- Holds the motor and thrust-carrying bearing of a small screw lift in line, on an upright plate.
- Datum: motor axis at the motor's front face; z up, y away from the upright.
- Motor below: 4 mm boss, 3 mm shaft 10 long, M1.6 threads 1.5 deep at x ±4.5, for M1.6 x 3 screws with 3 mm heads.
- Ball bearing 8 x 16 x 5, top at z 16. It carries 11 N downward.
- The lift screw's 8 mm journal hangs through the bearing to z 3.5, over the motor's shaft. Its set screw, at z 6, is reached from +y.
- Screw and bearing must lift out upward, without taking off the motor.
- Upright: face at y -16, 8 thick, clearance holes for M3 x 14 at x ±6, z 5.25.
- The lift's nut comes down to z 20.
- 150 a year.

Motor and bearing need one common axis, so both seats are cut in one milled block of 6061, 22 x 26 x 16 mm.

A window 7.5 mm high, open at the front and both sides, makes it a C. Through it a key reaches the set screw. The floor left below is 1.5 mm thick, so the M1.6 x 3 screws still fill the motor's 1.5 mm of thread. A 4.05 mm hole centres the motor's boss.

The bearing drops into a 16.03 mm seat from above and rests on a ledge 2 mm thick, which takes the 11 N. The hole in the ledge is 14 mm. It supports only the outer ring, and the motor's screws, whose heads reach 6 mm from the axis, go in through it.

The back is 7.5 mm thick and tapped right through; the M3 x 14 screws enter it by 6 mm.

The part in CadQuery (millimetres):

```python
"""Lift block."""

import cadquery as cq

M3 = 3
SHEET = 1.5
BEARING_PLAY = 0.03
BOSS_HOLE = 4.05
MOTOR_PITCH = 9
MOTOR_HOLE = 1.8
GUIDE_H = 10
STAGE_T = 12
UPRIGHT_FACE = -STAGE_T / 2 - GUIDE_H
BLOCK_L = 22
BLOCK_H = 16
BLOCK_NOSE = 10
BLOCK_WEB = 7.5
BLOCK_GAP = 7.5
BLOCK_PITCH = 12
BLOCK_HOLE_Z = SHEET + BLOCK_GAP / 2
BEARING_OD = 16
BEARING_W = 5
SHOULDER_D = 14


def motor_holes(x, y):
    return [(x + i * MOTOR_PITCH / 2, y) for i in (-1, 1)]


gap = cq.Workplane("XY", origin=(0, UPRIGHT_FACE + BLOCK_WEB, SHEET)).box(
    BLOCK_L, BLOCK_NOSE - UPRIGHT_FACE, BLOCK_GAP, centered=(True, False, False)
)

block = (
    cq.Workplane("XY", origin=(0, UPRIGHT_FACE, 0))
    .box(BLOCK_L, BLOCK_NOSE - UPRIGHT_FACE, BLOCK_H, centered=(True, False, False))
    .cut(gap)
    .faces(">Z")
    .workplane(origin=(0, 0, 0))
    .pushPoints([(0, 0)])
    .cboreHole(SHOULDER_D, BEARING_OD + BEARING_PLAY, BEARING_W, BLOCK_H - SHEET)
    .pushPoints([(0, 0)])
    .hole(BOSS_HOLE)
    .pushPoints(motor_holes(0, 0))
    .hole(MOTOR_HOLE)
    .faces("<Y")
    .workplane(origin=(0, 0, BLOCK_HOLE_Z))
    .pushPoints([(-BLOCK_PITCH / 2, 0), (BLOCK_PITCH / 2, 0)])
    .hole(M3, BLOCK_WEB)
)

result = block
```
